A linear module is open along its top so that its carriage can reach the screw inside. A flexible strip must close this slot and let the carriage pass beneath it.

Interfaces, from the module's centre line:
- The slot is 21 mm wide and 586 mm long. Magnetic tapes 4 mm wide lie at ±14.5 mm along it and must hold the strip down.
- At each end a 20 mm long block clamps the strip under a cap. The cap's M3 screws stand at ±16.5 mm, 10 mm beyond the slot's end.
- The carriage lifts the strip by 6.5 mm and lays it down again. Each ramp is 28 mm long. The way through the carriage is 36 mm wide.

Duty: 400 mm strokes at up to 200 mm/s, in dust and fine chips. Two per machine, so 120 a year.

The strip must cling to magnets and bend at every pass. Hard-rolled 301 stainless does both: cold rolling makes it magnetic and springy, and it does not rust.

The 28 mm ramp allows bends of about 30 mm radius. At 0.15 mm thick the surface stress is 193,000 × 0.15 / (2 × 30) = 480 MPa. Twice the thickness would double that, close to yield. Fatigue life is still to be tested.

It is 34 mm wide, which covers both tapes fully and leaves 1 mm to each side in the carriage. At the ends it narrows to 26 mm tongues that pass between the clamp screws and reach 19 mm over the blocks. Laser cutting gives this outline without a die. The strip is flat when free; it is drawn as it lies, with the wave over the carriage.

The model, in OpenSCAD:

```openscad
// X strip. Spring strip, flat when free. It is drawn as it lies: the carriage lifts it off the magnets in a wave.

$fn = 360;

strip = 0.15;
strip_inset = 13;
// where the carriage lifts it
strip_rise = 6.5;
strip_ramp = 28;
ramp_radius = 30;
ramp_angle = 26;
end = 20;  // thickness of bearing block and tail block
deflector_length = 14;

half = 30;
seat = 47.5;
clamp = 16.5;
length = 586;
at = 222;

ramp_run = strip_rise / tan(ramp_angle);

// Half of the length over which the strip lies at its full height.
hump = seat + deflector_length - strip_ramp;

function reversed(list) = [for (i = [len(list) - 1 : -1 : 0]) list[i]];

// The points of the arc that rounds corner p between its neighbours.
function arc(before, p, after, radius) =
    let (
        a = atan2(p[1] - before[1], p[0] - before[0]),
        b = atan2(after[1] - p[1], after[0] - p[0]),
        turn = (b - a + 540) % 360 - 180,
        side = sign(turn),
        back = radius * tan(abs(turn) / 2),
        u = p[0] - back * cos(a) - side * radius * sin(a),
        v = p[1] - back * sin(a) + side * radius * cos(a),
        steps = ceil($fn * abs(turn) / 360)
    )
    [for (i = [0 : steps])
        let (t = a - side * 90 + turn * i / steps)
        [u + radius * cos(t), v + radius * sin(t)]];

// The lines and arcs round corners [u, v] or [u, v, radius].
module outline(corners) {
    n = len(corners);
    polygon([
        for (i = [0 : n - 1])
            let (p = corners[i])
            each len(p) > 2
                ? arc(corners[(i + n - 1) % n], p, corners[(i + 1) % n], p[2])
                : [p]
    ]);
}

// Narrow tongues at both ends pass between the end caps' screws.
module strip_outline() {
    wide = half - strip_inset;
    tongue = clamp - 3.5;
    tip = end - 1;
    edge = [
        [-tip, tongue, 2],
        [4 - tip / 2, tongue, 1],
        [-1, wide, 1],
        [length + 1, wide, 1],
        [length - 4 + tip / 2, tongue, 1],
        [length + tip, tongue, 2]
    ];
    outline(concat([for (p = edge) [p[0], -p[1], p[2]]], reversed(edge)));
}

function skin(lift) =
    let (
        foot = hump + (strip_ramp + ramp_run) / 2,
        crest = hump + (strip_ramp - ramp_run) / 2,
        low = lift,
        high = strip_rise + lift,
        bend = strip / 2 - lift,
        slip = bend * tan(ramp_angle / 2)
    )
    [
        [-end, low],
        [at - foot + slip, low, ramp_radius + bend],
        [at - crest + slip, high, ramp_radius - bend],
        [at + crest - slip, high, ramp_radius - bend],
        [at + foot - slip, low, ramp_radius + bend],
        [length + end, low]
    ];

intersection() {
    rotate([90, 0, 0])
        linear_extrude(height = 2 * half, center = true)
            outline(concat(skin(0), reversed(skin(strip))));
    translate([0, 0, -1])
        linear_extrude(height = strip_rise + 2)
            strip_outline();
}
```
